The front roller of a floor robot is soft and would drag if it ran straight on its steel pin. It needs a bearing between the two.
- Pin: 3 mm, fixed at both ends.
- Roller: a barrel 18 mm across and 20.2 mm wide, of soft polyurethane, with a bore of 5.6 mm at the middle that opens to 5.8 mm at the ends. The bearing turns with it and must not creep out.
- The housing's side faces are 21.3 mm apart. The roller itself must not rub on them.
- Load 45 N when someone leans on the robot, about 5 N in normal use.
- Speed 320 rpm at 0.3 m/s of travel.
- Dust, hair and mop water; nobody will oil it.
- 50,000 a year.

Running dry on steel in dust and water points to acetal, which slides without oil and takes up little water. The bore is narrowest in the middle, so it bears on the pin there and not over its whole length. Once 0.02 mm has worn off, about 4 mm of it carries: 45 N then presses with 45/(3 × 4) = 3.8 MPa, and the usual 5 N with 0.4 MPa. The bore slides at 0.05 m/s, which makes 0.4 × 0.05 = 0.02 MPa·m/s; dry acetal stands about 0.1.

The hub is a tube 21 mm long. It stands 0.4 mm out of the roller at each end, so hard acetal meets the housing before the soft roller does, with 0.15 mm of play a side.

Outside it measures 6.0 mm at the ends and 6.2 mm in the middle. The roller's bore is narrowest there too and grips it with 0.6 mm of stretch, which keeps the hub from walking out.

The bore is 3.16 mm in the middle and widens to 3.4 mm at the ends. That is the draft of two core pins that meet at half length. The gate is at the middle as well, hidden under the roller. Small chamfers lead the hub in.

The part in build123d (millimetres):

```python
"""Caster hub. The roller's bearing on its pin."""

from build123d import *

CASTER_W = 20.2
CASTER_HUB_D = 6


def poly(points, r=0, only=None):
    """A polygon with all its corners rounded by r, or only those with the given numbers."""
    clockwise = sum(a[0] * b[1] - b[0] * a[1] for a, b in zip(points, [*points[1:], points[0]])) < 0
    with BuildSketch(mode=Mode.PRIVATE) as sketch:
        add(Face(Wire.make_polygon(points[::-1] if clockwise else points)))
        if r:
            fillet([sketch.vertices().sort_by_distance(points[k])[0] for k in only] if only else sketch.vertices(), r)
    return sketch.face()


def spun(profile, at=(0, 0), on=Plane.XY, start=0, arc=360):
    """A profile of (radius, height) points, or a sketch of it, turned about the plane's normal."""
    face = profile if isinstance(profile, Face) else poly(profile)
    solid = revolve(face.moved(Plane.XZ.location), Axis.Z, arc, mode=Mode.PRIVATE).solid()
    return solid.moved(on.location * Location((*at, 0), start))


def turn(profile, at=(0, 0), on=Plane.XY, mode=Mode.ADD):
    add(spun(profile, at, on), mode=mode)


half = CASTER_W / 2 + 0.4
with BuildPart() as part:
    turn([(1.7, -half), (CASTER_HUB_D / 2 - 0.3, -half), (CASTER_HUB_D / 2, 0.3 - half), (CASTER_HUB_D / 2 + 0.1, 0), (CASTER_HUB_D / 2, half - 0.3),
          (CASTER_HUB_D / 2 - 0.3, half), (1.7, half), (1.58, 0)])

result = part.part
```
